A 100 W blue laser needs its focusing lens held in front of its nose, true to the beam.

- The nose has an M24 × 1 thread, 11 mm deep, on the beam's axis; its front face is the datum
- Lens: 20 mm in diameter, 3 mm thick, glued at its rim; its rear face belongs 30 mm ahead of the datum
- The beam is 8 mm wide; leave at least 3 mm round it
- Another unit begins 47 mm ahead of the datum
- Stray light must not be thrown back
- Fingers and tools come near the glass during assembly
- 320 a year

Everything here is round and on one axis, so it is a turned part: 6061-T6 bar, 28 mm across.

The tail carries the M24 × 1 thread and is 9 mm long, so it can't touch the bottom of the 11 mm hole. A relief behind the thread lets the 28 mm shoulder sit flat on the nose, and that face squares the barrel to the beam.

A 16 mm bore leaves 4 mm round the beam. At the front a seat of 20.1 mm is sunk 6 mm deep into the 36 mm body, which puts the lens's rear face at 30 mm. The glass is only 3 mm thick, so it lies 3 mm below the rim. That saves it from a flat knock, but a fingertip or a screwdriver still fits into a 20 mm opening, and a smudge can burn in under 100 W: keep a push-on plastic cap, at most 10 mm deep, over the rim during assembly. Pull it off through the 11 mm gap ahead before the optics are covered, as the first shot would burn it onto the glass. A small lead-in helps the lens enter, and the 0.1 mm of play takes the glue.

The front ends 11 mm short of the next unit. Black anodising soaks up stray light.

CAD program (CadQuery, mm):

```python
"""Lens barrel. Screws M24 x 1 into the laser's nose."""

import cadquery as cq

BARREL_D, BARREL_L, BARREL_BORE, BARREL_THREAD, BARREL_TAIL, LENS_D, LENS_SEAT = 28, 36, 16, 24, 9, 20, 6

BARREL_OUTSIDE = [(BARREL_THREAD / 2 - 0.8, -BARREL_TAIL), (BARREL_THREAD / 2, 0.8 - BARREL_TAIL), (BARREL_THREAD / 2, -2), (BARREL_THREAD / 2 - 0.8, -2), (BARREL_THREAD / 2 - 0.8, 0),
                  (BARREL_D / 2, 0), (BARREL_D / 2, BARREL_L - 0.5), (BARREL_D / 2 - 0.5, BARREL_L)]
BARREL_INSIDE = [(LENS_D / 2 + 0.55, BARREL_L), (LENS_D / 2 + 0.05, BARREL_L - 0.5), (LENS_D / 2 + 0.05, BARREL_L - LENS_SEAT), (BARREL_BORE / 2, BARREL_L - LENS_SEAT), (BARREL_BORE / 2, -BARREL_TAIL)]

result = (
    cq.Workplane("XZ")
    .polyline(BARREL_OUTSIDE + BARREL_INSIDE)
    .close()
    .revolve(360, (0, 0, 0), (0, 1, 0))
)
```
